A holder for two AA cells lies across a toy car and is taped down. Its rear part rests on a deck; this part carries it further forward.

Heights are from the floor's upper face, widths from the car's middle.
- Side walls: inner faces 30.5 mm to each side, 2.5 mm thick. Each has a slot 5 mm high and 2.5 mm wide, centred 4.2 mm up.
- Holder: reaches from 27 mm on the far side to 29 mm on the near side. Its underside is 4.25 mm up, on foam tape 0.5 mm thick.
- The holder must not shift towards the near wall.
- A lead 1.3 mm thick runs fore and aft past the holder's far end, at the level of its underside.
- Load: about 40 N down when a thumb presses in the front cell, which overhangs this part.
- One per car, 50,000 a year, fitted without glue.

The floor is right below, so I let it take the load. The bearer is a strip of 2.5 mm plywood on edge, 61 mm long, that stands on the floor along its whole length. The load goes straight down into the floor, so the strip need not carry it across to the walls alone.

The strip is 6.7 mm high at its ends, level with the top of the wall slots. Between them it is cut down to 3.75 mm, which is the holder's underside less the tape. This leaves a cheek at each end. The near one is 1.5 mm wide, and its face at 29 mm stops the holder. The far one is only 1.2 mm wide, so the lead has 2.3 mm between it and the holder. Both cheeks also back the upper half of the wall tabs.

The tabs are 5 mm high, with barbs that make them 5.3 mm, and grip in the slots by friction. All of it is one outline, cut by laser.

The part in FreeCAD (millimetres):

```python
"""Bearer. Drawn upright: y is the height above the ground, so the floor's upper face is at y = 19.5. x runs from the car's middle
towards the near wall."""

import math

import FreeCAD as App
import Part
from FreeCAD import Vector

PLY = 2.5
TAB = 5
GRIP = 0.3
INSIDE = 30.5  # from the middle to a wall
FLOOR_Z = 17
FLOOR_TOP = FLOOR_Z + PLY
BEARER_TAB = (-15, 23.7)
DECK_TAB = (5.3, 22)
DECK_TOP = DECK_TAB[1] + PLY / 2
HOLDER_TAPE = 0.5
HOLDER_L = 56
HOLDER = Vector(1, -9.5, DECK_TOP + HOLDER_TAPE)


def between(x0, x1, y0, y1):
    """A rectangular plate given by its edges."""
    return Part.makeBox(x1 - x0, y1 - y0, PLY, Vector(x0, y0, 0))


def wall_tab(place, tab=TAB):
    """A tab that points to +x. It tapers to lead in, and a round barb on each edge crushes in the slot."""
    lead = PLY / math.tan(math.radians(76))
    barbs = [
        Part.makeCylinder(1, PLY, Vector(INSIDE + PLY / 2, place + side * (tab + GRIP - 2) / 2, 0))
        for side in (-1, 1)
    ]
    outline = Part.makePolygon([
        Vector(INSIDE, place - tab / 2, 0),
        Vector(INSIDE + PLY, place + lead - tab / 2, 0),
        Vector(INSIDE + PLY, place + tab / 2 - lead, 0),
        Vector(INSIDE, place + tab / 2, 0),
        Vector(INSIDE, place - tab / 2, 0),
    ])
    return Part.Face(outline).extrude(Vector(0, 0, PLY)).multiFuse(barbs).removeSplitter()


top = BEARER_TAB[1] + TAB / 2
tab = wall_tab(BEARER_TAB[1])
bearer = (
    between(-INSIDE, INSIDE, FLOOR_TOP, top)
    .cut(between(1.2 - INSIDE, HOLDER.x + HOLDER_L / 2, DECK_TOP, top))
    .multiFuse([tab, tab.mirror(Vector(0, 0, 0), Vector(1, 0, 0))])
    .removeSplitter()
)

result = bearer
Part.show(result)
```
